A 6 kg screwdriving head travels along a horizontal beam at 800 mm/s, and this piece carries it past a fixed dust cover. From the front plane of four ball blocks (±18 mm along, ±27 mm in height, M3 threads on 15 x 20 mm), the cover lies 9 to 17 mm forward and ±38 mm high. The head's flat plate stands 25 mm forward, held by four M4 screws at ±37 along, ±44 high, and two 4 mm dowels at 0, ±44. Behind, a belt clamp spans from 7.1 mm below centre to 12.9 mm above and reaches 4 mm forward of the block plane, with M3 threads 0 and 12 mm along, 2 mm above centre. The belt's pulleys, 22 mm across, reach 2.4 mm forward at centre height and lie behind the carriage's ends when it is at its stops. The ball blocks are 34.7 mm long, and their rails' tops lie 5 mm behind the block plane. Buffers of 10 mm diameter wait at ±27 high, 1.25 forward, at each end. The bit pushes up with 53 N, 131 mm in front of the blocks. Make 300 a year.

The cover stays still while the head passes in front of it, so the piece is a U that straddles it. It is milled from 6061 plate, and the block face is then cut parallel to the wings' tops, which sets the head square.

The base is 6.5 mm thick and passes 2.5 mm behind the cover. The two wings are 7 mm thick and start at 40.5 mm, again 2.5 mm clear. They carry the M4 threads, 12.5 mm deep, and the dowels, above and below the cover.

The bit's push makes 53 x 0.131 = 6.9 N m. Across rails 54 mm apart that is about 130 N on each pair of blocks, little for ball guides.

A length of 83 mm leaves 4.5 mm beyond the outer head screws. Lugs beyond the ball blocks reach 4 mm back, so the buffers strike the carriage over their full face. A 4 mm channel from end to end clears the belt's pulleys by 1.6 mm and takes the belt clamp, which is screwed against its floor.

The model, in build123d:

```python
"""X carriage: x runs along the beam, y up and z forward from the ball blocks' front plane."""

from build123d import *

PITCH = {3: 0.5, 4: 0.7, 5: 0.8, 6: 1.0}
CLEARANCE = {3: 3.4, 4: 4.5, 5: 5.5, 6: 6.6}
COUNTERBORE = {3: 6, 4: 8, 5: 10}
DOWEL_D = 4
DOWEL_L = 12
DOWEL_SLIP = 0.02  # a pair of dowels is pressed into one piece and slides into the other, whose holes are reamed this much over
RAIL_V, BLOCK_U = 27, 18
BLOCKS = [(u, v) for u in (-BLOCK_U, BLOCK_U) for v in (-RAIL_V, RAIL_V)]
BLOCK_SCREWS = [(u + a, v + b) for u, v in BLOCKS for a in (-7.5, 7.5) for b in (-10, 10)]
BELT_PITCH = 3
CARRIAGE_T, RELIEF_V, RELIEF_W, STRIKER_U, STRIKER_W = 6.5, 13.2, 4, 36, -4
JAW_SCREWS = [(-6, 2), (6, 2)]
BUFFER_D = 10
BEAM_V = 47.5
X_JAW_U = 2 * BELT_PITCH  # how far along the belt clamp's middle lies from the carriage's
X_CARRIAGE_L, X_WING_V, X_WING_W = 83, 40.5, 25
X_WING_SCREWS = [(u, v) for u in (-37, 37) for v in (-44, 44)]  # out at the corners, so that the head comes off whole
X_WING_DOWELS = [(0, v) for v in (-44, 44)]
DOWN = (0, 0, -1)
CUT, UPRIGHT = Mode.SUBTRACT, (Align.CENTER, Align.CENTER, Align.MIN)
HOLES = []  # the hole table of the piece that is being built


def on_z(z, spots):
    return [(x, y, z) for x, y in spots]


def about(centre, spots):
    return [(centre[0] + a, centre[1] + b) for a, b in spots]


def block(x0, x1, y0, y1, z0, z1, mode=Mode.ADD):
    with Locations(((x0 + x1) / 2, (y0 + y1) / 2, (z0 + z1) / 2)):
        Box(abs(x1 - x0), abs(y1 - y0), abs(z1 - z0), mode=mode)


def rods(spots, way, d, length, mode=Mode.ADD):
    with Locations(*[Plane(spot, z_dir=way) for spot in spots]):
        Cylinder(d / 2, length, align=UPRIGHT, mode=mode)


def patch(a0, a1, b0, b1, r=0, mode=Mode.ADD):
    with Locations(((a0 + a1) / 2, (b0 + b1) / 2)):
        if r:
            RectangleRounded(abs(a1 - a0), abs(b1 - b0), r, mode=mode)
        else:
            Rectangle(abs(a1 - a0), abs(b1 - b0), mode=mode)


def pads(plane, spots, w, h, r, amount, mode=Mode.ADD):
    """Rounded rectangles, or slots where r is half the smaller side, extruded from a plane."""
    with BuildSketch(plane) as sketch:
        with Locations(*spots):
            if 2 * r >= min(w, h):
                SlotOverall(max(w, h), min(w, h), rotation=90 * (h > w))
            elif r:
                RectangleRounded(w, h, r)
            else:
                Rectangle(w, h)
    extrude(sketch.sketch, amount, dir=plane.z_dir, mode=mode)


def drilled(spots, way, d, depth, **notes):
    rods(spots, way, d, depth, CUT)
    HOLES.extend({"at": spot, "way": tuple(way), "d": d, "depth": depth, **notes} for spot in spots)


def cleared(spots, way, m, depth, sink=0):
    drilled(spots, way, CLEARANCE[m], depth, sink=(COUNTERBORE[m], sink) if sink else None)
    if sink:
        rods(spots, way, COUNTERBORE[m], sink, CUT)


def countersunk(spots, way, m, depth):
    drilled(spots, way, CLEARANCE[m], depth, countersink=2.25 * m)
    with Locations(*[Plane(spot, z_dir=way) for spot in spots]):
        Cone(1.125 * m, 0, 1.125 * m, align=UPRIGHT, mode=CUT)


def tapped(spots, way, m, depth, blind=True):
    drilled(spots, way, m - PITCH[m], depth + 2 * PITCH[m] * blind, tap=m, tap_depth=depth, blind=blind)
    rods(spots, way, m, depth, CUT)


def doweled(spots, way, through=0, d=DOWEL_D, slip=False):
    drilled(spots, way, d + DOWEL_SLIP * slip, through or DOWEL_L / 2 + 1, reamed=True, blind=not through)


def carriage_underside(length, jaw_u=0):
    """The channel over the belt, four lugs that meet the buffers, and the holes for ball blocks and belt clamp."""
    block(-length / 2, length / 2, -RELIEF_V, RELIEF_V, 0, RELIEF_W, CUT)
    lugs = [(side * (STRIKER_U + length / 2) / 2, v) for side in (-1, 1) for v in (-RAIL_V, RAIL_V)]
    pads(Plane.XY, lugs, length / 2 - STRIKER_U, BUFFER_D, 0, STRIKER_W)
    cleared(on_z(CARRIAGE_T, BLOCK_SCREWS), DOWN, 3, CARRIAGE_T, CARRIAGE_T - 3)
    countersunk(on_z(CARRIAGE_T, about((jaw_u, 0), JAW_SCREWS)), DOWN, 3, CARRIAGE_T - RELIEF_W)


with BuildPart() as carriage:
    with BuildSketch(Plane.YZ):
        patch(-BEAM_V, BEAM_V, 0, X_WING_W)
        patch(-X_WING_V, X_WING_V, CARRIAGE_T, X_WING_W, mode=CUT)
    extrude(amount=X_CARRIAGE_L / 2, both=True)
    carriage_underside(X_CARRIAGE_L, X_JAW_U)
    tapped(on_z(X_WING_W, X_WING_SCREWS), DOWN, 4, 12.5)
    doweled(on_z(X_WING_W, X_WING_DOWELS), DOWN)

result = carriage.part
```
